I need the small link that lets a breaker's handle push its rotor, 40,000 a year. It carries about 20 N in compression, turns at both ends, and has to slide freely sideways in the rotor when the breaker trips. Inside it can reach 80 °C.

Take z from the pole's midplane, in mm. The handle has a 1.65 hole through its crank, from z -4.5 to 4.5. The rotor has a slot 1.65 wide, from z -3.2 to 1; a trip lever beside it, z 1.2 to 3.2, props the same end of the link. With the breaker off, the two centres are 11.95 apart. The housing wall is at z 7.6, and nothing may stand out behind the rotor at z -3.2. The link goes in last, from the wall's side.

Both ends need a round pin, and both are entered from the same side. A staple of 1.5 mm wire gives two pins and the bar between them in one piece, with 0.15 mm of play in hole and slot.

The legs are 8.5 mm long on the centre line. With the back at z 6 they end at z -2.5, so one leg passes the trip lever and reaches 3.5 mm into the rotor's slot without standing out behind it. The back's outer face is at 6.75, 0.85 mm from the wall.

Nothing holds the back at z 6, though. Pushed in, the link stops only when its bends meet the crank's face at z 4.5. With the play in the hole that is up to 0.45 mm deeper, and a 9 mm leg would then stand 0.25 mm out behind the rotor. The 8.5 mm legs end at z -2.95 at the deepest, and at z -1.65, still in the slot, with the back against the wall.

The force acts near z -1, about 7 mm from the back. 20 N × 7 mm on a 1.5 mm wire gives some 420 MPa. Soft stainless would bend, so the wire is bought hard-drawn. It doesn't rust and needs no plating that could rub off in the slot. The corners are bent to 0.75 mm inside.

The model, in FreeCAD:

```python
"""Link, with its legs' ends on z = 0, which is z -2.5 in the pole when the back is at z 6."""

import FreeCAD as App
import Part
from FreeCAD import Vector
from math import cos, dist, radians, sin

HANDLE_AT = (60, -8.5)
THROW = 76
ROTOR_AT, ROTOR_SWING = (50, 8.5), 22
CRANK_R = 4.7
CRANK_ANGLE = 76
LATCH_R = 8
LATCH_ANGLE = -12
LINK_D = 1.5
LINK_LEG = 8.5  # stays within the rotor when the link is pushed in to its bends


def turned(point, angle, about=(0, 0)):
    x, y, a = *point, radians(angle)
    return about[0] + x * cos(a) - y * sin(a), about[1] + x * sin(a) + y * cos(a)


CRANK, LATCH_POINT = turned((CRANK_R, 0), CRANK_ANGLE), turned((LATCH_R, 0), LATCH_ANGLE)
LINK_FROM, LINK_TO = turned(CRANK, -THROW / 2, HANDLE_AT), turned(LATCH_POINT, -ROTOR_SWING, ROTOR_AT)
LINK_L = dist(LINK_FROM, LINK_TO)

bend = LINK_D * (1 - cos(radians(45)))  # from the corner's sides to the middle of its arc
a = Vector(0, 0, LINK_LEG - LINK_D)
b = Vector(LINK_D, 0, LINK_LEG)
c = Vector(LINK_L - LINK_D, 0, LINK_LEG)
d = Vector(LINK_L, 0, LINK_LEG - LINK_D)
path = Part.Wire([
    Part.LineSegment(Vector(0, 0, 0), a).toShape(),
    Part.Arc(a, Vector(bend, 0, LINK_LEG - bend), b).toShape(),
    Part.LineSegment(b, c).toShape(),
    Part.Arc(c, Vector(LINK_L - bend, 0, LINK_LEG - bend), d).toShape(),
    Part.LineSegment(d, Vector(LINK_L, 0, 0)).toShape(),
])
profile = Part.Wire([Part.makeCircle(LINK_D / 2)])
link = path.makePipeShell([profile], True, False)

result = link
Part.show(result)
```
